Design the lower shell of a floor robot's swivelling wheel turret. It keeps hair out of the gear and holds the axle in when the robot is lifted. All heights are from the floor, in mm, centred on the swivel axis.

- Turns inside a Ø40 well.
- Meets an upper shell of Ø36 at z 11, which has walls 1.4 thick, flat sides at x ±9.1 between the wheels and its top at z 22.6, and carries the weight.
- That shell offers two ledges with tops at z 19. Their edges face outward at y ±8.3, with openings 7.5 wide running out to y ±11.3.
- Axle 2 mm, along x at z 11.
- Wheels Ø22 × 5 centred at x ±12.
- A gear of Ø14.6 on the axle reaches down to z 3.7.
- Must open for cleaning with a flat driver, from below.
- Closed by hand, no loose fasteners.
- 50,000 a year.

The gear leaves little depth: the inside floor is at 3.4 mm, 0.3 mm below it, and a 1.4 mm wall puts the underside at 2 mm.

ABS makes springy snap arms, and no weight rests on this shell. Two arms 7 mm wide rise from the floor and hook over the ledges by 0.7 mm. Each is 1.6 mm thick at the foot and about 15.8 mm long, so closing strains it by 1.5 × 1.6 × 0.7 / 15.8² = 0.7%, which ABS takes repeatedly.

Beside each arm the floor has a slot of 7 × 2.5 mm. The mould reaches through it to form the barb, so no side movement is needed, and later a driver reaches through it to lever the arm free.

The shell ends at the axle's height, so its half bearings of 2.2 mm draw straight out. Six ribs stand 2 mm above the joint and centre it in the upper shell. The wheel notches are 23.6 mm long, 0.8 mm clear at each end.

The model, in CadQuery:

```python
"""Turret body."""

from math import radians, tan
import cadquery as cq

RIB = 1.0
FINE_DRAFT = 0.6  # ribs, bosses and bores
LEAD_IN = 0.3
PLAY = 0.2  # between moulded faces that run or slip together
UNDER = 2  # underside of this shell above the floor
RIM_DRAFT = 1.5
TURRET_D = 36
TURRET_WALL = 1.4
HOOK_SLOT, HOOK_Y, HOOK_T, HOOK_CATCH = (7, 2.5), 8.6, 1.6, 0.7  # two snap arms, each beside a slot in the turret's floor
HOOK_LEDGE_Z = 19
GUIDE_Y, GUIDE_H = 10, 2  # ribs that centre the body in the cap
WHEEL_D, WHEEL_W, WHEEL_X, WHEEL_NOTCH = 22, 5, 12, 23.6
AXLE_Z = WHEEL_D / 2
TURRET_CHEEK = WHEEL_X - WHEEL_W / 2 - 2 * PLAY
CAP_TOP = 22.6
SHAFT_D = 2
RUN_BORE = SHAFT_D + PLAY


def lean(height, draft=FINE_DRAFT):
    return abs(height) * tan(radians(draft))


HOOK_SLOTS = [(0, side * (HOOK_Y - HOOK_SLOT[1] / 2)) for side in (-1, 1)]
HOOK_NECK = HOOK_Y - lean(HOOK_LEDGE_Z + PLAY - UNDER)  # an arm's inner face under its barb


def turret_drum(inset, notch=WHEEL_NOTCH):
    """A drum with a notch of that length for each wheel, from the axle's height down to the underside, or that form so far inside."""
    end = UNDER + inset
    radius = TURRET_D / 2 - inset
    flare = inset + lean(end - AXLE_Z)
    notches = (
        cq.Workplane("XY", origin=(0, 0, end))
        .pushPoints([(side * (TURRET_CHEEK + 10), 0) for side in (-1, 1)])
        .rect(20 + 2 * flare, notch + 2 * flare)
        .extrude(AXLE_Z - end, taper=FINE_DRAFT)
    )
    return (
        cq.Workplane("XZ")
        .polyline([(0, AXLE_Z), (radius, AXLE_Z), (radius - lean(end - AXLE_Z), end), (0, end)])
        .close()
        .revolve(360, (0, 0, 0), (0, 1, 0))
        .cut(notches)
        .edges()
        .filter(lambda e: e.BoundingBox().zlen > 1)
        .fillet(0.5 if inset else 1)
    )


floor, catch, top = UNDER + TURRET_WALL, HOOK_LEDGE_Z + PLAY, CAP_TOP - 2 * PLAY
nose, back = HOOK_NECK - PLAY / 2 - HOOK_CATCH, HOOK_Y + HOOK_T

# a flat driver through the slot levers it off the ledge
hook = (
    cq.Workplane("YZ")
    .polyline([
        (HOOK_Y, UNDER),
        (HOOK_NECK, catch),
        (nose, catch),
        (nose, catch + 0.5),
        (HOOK_NECK + 0.2, top),
        (back - lean(top - UNDER, RIM_DRAFT), top),
        (back, UNDER),
    ])
    .close()
    .extrude(HOOK_SLOT[0], both=True)
    .intersect(
        cq.Workplane("XY", origin=(0, HOOK_Y, UNDER))
        .rect(HOOK_SLOT[0], 4 * HOOK_T)
        .extrude(CAP_TOP - UNDER, taper=FINE_DRAFT)
    )
)

guide_height = AXLE_Z + GUIDE_H - floor
guide_length = TURRET_WALL + 1.7
guide_width = RIB + 2 * lean(guide_height)
guide_limits = turret_drum(TURRET_WALL / 2).union(
    turret_drum(TURRET_WALL + PLAY / 2, TURRET_D).mirror("XY", (0, 0, AXLE_Z))
)
guides = (
    cq.Workplane("XY", origin=(0, 0, floor))
    .pushPoints([(x * (TURRET_CHEEK - guide_length / 2), y * GUIDE_Y) for x in (-1, 1) for y in (-1, 1)])
    .rect(guide_length, guide_width)
    .extrude(guide_height, taper=FINE_DRAFT)
    .pushPoints([(0, y * (TURRET_D - guide_length) / 2) for y in (-1, 1)])
    .rect(guide_width, guide_length)
    .extrude(guide_height, taper=FINE_DRAFT)
    .intersect(guide_limits)
    .faces(">Z")
    .edges()
    .chamfer(LEAD_IN)
)

axle_bearing = (
    cq.Workplane("YZ", origin=(0, 0, AXLE_Z))
    .circle(RUN_BORE / 2)
    .extrude(TURRET_CHEEK + 0.5, both=True)
)
hook_slots = (
    cq.Workplane("XY", origin=(0, 0, UNDER))
    .pushPoints(HOOK_SLOTS)
    .rect(*HOOK_SLOT)
    .extrude(TURRET_WALL, taper=FINE_DRAFT)
)

body = (
    turret_drum(0)
    .faces("<Z")
    .edges()
    .fillet(0.6)
    .cut(turret_drum(TURRET_WALL))
    .cut(axle_bearing)
    .union(guides)
    .cut(hook_slots)
    .union(hook)
    .union(hook.rotate((0, 0, 0), (0, 0, 1), 180))
)

result = body
```
